One end of this terminal is crimped to the lamp's wire; the other carries a fuse clip and is the fuse's end stop. Zero is the wire end.

- Wires: one 8 to 16 AWG, or two 12 to 16 AWG, which measure up to 4.65 mm side by side. Pull: 400 N.
- Housing resin surrounds it from 23.2 to 27.5 mm.
- The clip's base is a 0.6 mm thick disc, 9 mm across with a 5.1 mm hole. Its underside sits at 32.5. The clip goes on after moulding and has to stay put when the fuse is pulled out with up to 35 N.
- The fuse's flat end stands on the terminal at 33.9, pressed by up to 37 N.

Current is 30 A. No water may pass through from the wire's strands. We build 200,000 holders a year, each with one.

The clip cannot be soldered or welded here without heating the resin, so the terminal holds it mechanically. A 5 mm stud with a 3.6 mm hollow passes through the clip's hole and is rolled outwards into a rim, 7 mm across and 0.8 mm thick. The rim and the 7 mm post below grip the disc by almost 1 mm all round. The rim's top, at 33.9, is the fuse's stop and a second path for the current beside the clip.

Soft copper ETP rolls and crimps without cracking, and it is tinned. The blank is cold headed, then drilled.

The wire bore is 4.7 x 15 mm in a 5.8 mm barrel, leaving 9.1 mm²: 3.3 A/mm² and 44 MPa at 400 N. It is blind, so water stops there. A 9.4 x 1.2 mm collar inside the resin takes the pull at about 9 MPa.

CAD program (FreeCAD, mm):

```python
"""Load terminal. With its stud rolled over the clip; the fuse stands on the rolled rim."""

from math import radians, tan

import FreeCAD as App
import Part
from FreeCAD import Vector

CLOSED_L = 112
FUSE_L = 38.1  # midget fuse to UL 248-14, 10 x 38 to IEC 60269-2, sold separately
FLOOR = 2.5
SEAL_GAP = 1.4  # between the holder's two bodies when closed, where an O-ring seals them
LOAD_TUBE_L = 24.5
FLANGE_T = 2.5
SPIGOT_L = 7.5
SEAL_Z = LOAD_TUBE_L + FLANGE_T
BARREL_D, BARREL_OUT, EDGE = 5.8, 25, 0.2
WIRE_D, WIRE_L = 4.7, 15  # for one 8 to 16 AWG or two 12 to 16 AWG wires, solid or stranded
MOUTH, DRILL_POINT = 0.15, 118
COLLAR_D, COLLAR_T, COLLAR_COVER = 9.4, 1.2, 0.9  # knurled on its rim (drawn plain) and buried in the body's floor
POST_D = 7  # rises from the collar to the clip
STUD_D, STUD_BORE, RIVET_T = 5, 3.6, 0.8  # hollow stud, rolled over the clip
FLOOR_Z = BARREL_OUT + FLOOR
COLLAR_TOP = FLOOR_Z - COLLAR_COVER
COLLAR_Z = COLLAR_TOP - COLLAR_T
SOCKET_L = SPIGOT_L - SEAL_GAP
LINE_L = CLOSED_L - 2 * BARREL_OUT - SEAL_Z - SEAL_GAP
SOCKET_Z = LINE_L - SOCKET_L
GUARD_H = 8
CONTACT_DEPTH = 16.5  # from the mouth of the holder's finger guard to the sprung contact for the fuse's other end, at rest
SINK_L = 0.5
GUARD_Z = SOCKET_Z - SINK_L
CLIP_T = 0.6
TRAVEL = 3.5
CONTACT_FACE = BARREL_OUT + GUARD_Z + GUARD_H - CONTACT_DEPTH
FUSE_SEAT = CLOSED_L - (CONTACT_FACE - TRAVEL) - FUSE_L
CLIP_Z = FUSE_SEAT - RIVET_T - CLIP_T


def rims(part, z):
    """The round edges at height z."""
    return [e for e in part.Edges
            if isinstance(e.Curve, Part.Circle) and abs(e.CenterOfMass.z - z) < 0.01]


def turned(outline):
    """A solid of revolution about Z from the (radius, height) points of its half section."""
    points = [Vector(r, 0, z) for r, z in outline]
    face = Part.Face(Part.makePolygon(points + points[:1]))
    return face.revolve(Vector(0, 0, 0), Vector(0, 0, 1), 360)


def terminal_outline(post_z, stud_l=0):
    """Half section of a terminal: barrel, collar, post and, on the load side, a stud."""
    stud = [(STUD_D / 2, post_z), (STUD_D / 2, post_z + stud_l)] if stud_l else []
    return [(0, 0), (BARREL_D / 2 - EDGE, 0), (BARREL_D / 2, EDGE), (BARREL_D / 2, COLLAR_Z),
            (COLLAR_D / 2, COLLAR_Z), (COLLAR_D / 2, COLLAR_TOP), (POST_D / 2, COLLAR_TOP), (POST_D / 2, post_z),
            *stud, (0, post_z + stud_l)]


def headed(post_z, stud_l=0):
    """A terminal without its bores."""
    part = turned(terminal_outline(post_z, stud_l))
    return part.makeFillet(EDGE, rims(part, COLLAR_Z) + rims(part, COLLAR_TOP))


def blind_bore(d, z, depth, mouth):
    """A drilled hole from height z, up or down, with its chamfered mouth and its point."""
    tip = abs(depth) + d / 2 / tan(radians(DRILL_POINT / 2))
    way = 1 if depth > 0 else -1
    outline = [(0, 0), (d / 2 + mouth, 0), (d / 2, mouth), (d / 2, abs(depth)), (0, tip)]
    return turned([(r, z + way * h) for r, h in outline])


def terminal(post_z, stud_l=0):
    """A crimp terminal; its wire bore is blind, so that no water follows the strands."""
    return headed(post_z, stud_l).cut(blind_bore(WIRE_D, 0, WIRE_L, MOUTH))


part = terminal(CLIP_Z, CLIP_T)
rivet = Part.makeCylinder(POST_D / 2, RIVET_T, Vector(0, 0, FUSE_SEAT - RIVET_T))
part = part.fuse(rivet).removeSplitter()
part = part.makeFillet(EDGE, rims(part, FUSE_SEAT))
part = part.cut(blind_bore(STUD_BORE, FUSE_SEAT, -RIVET_T, MOUTH))

result = part
Part.show(result)
```
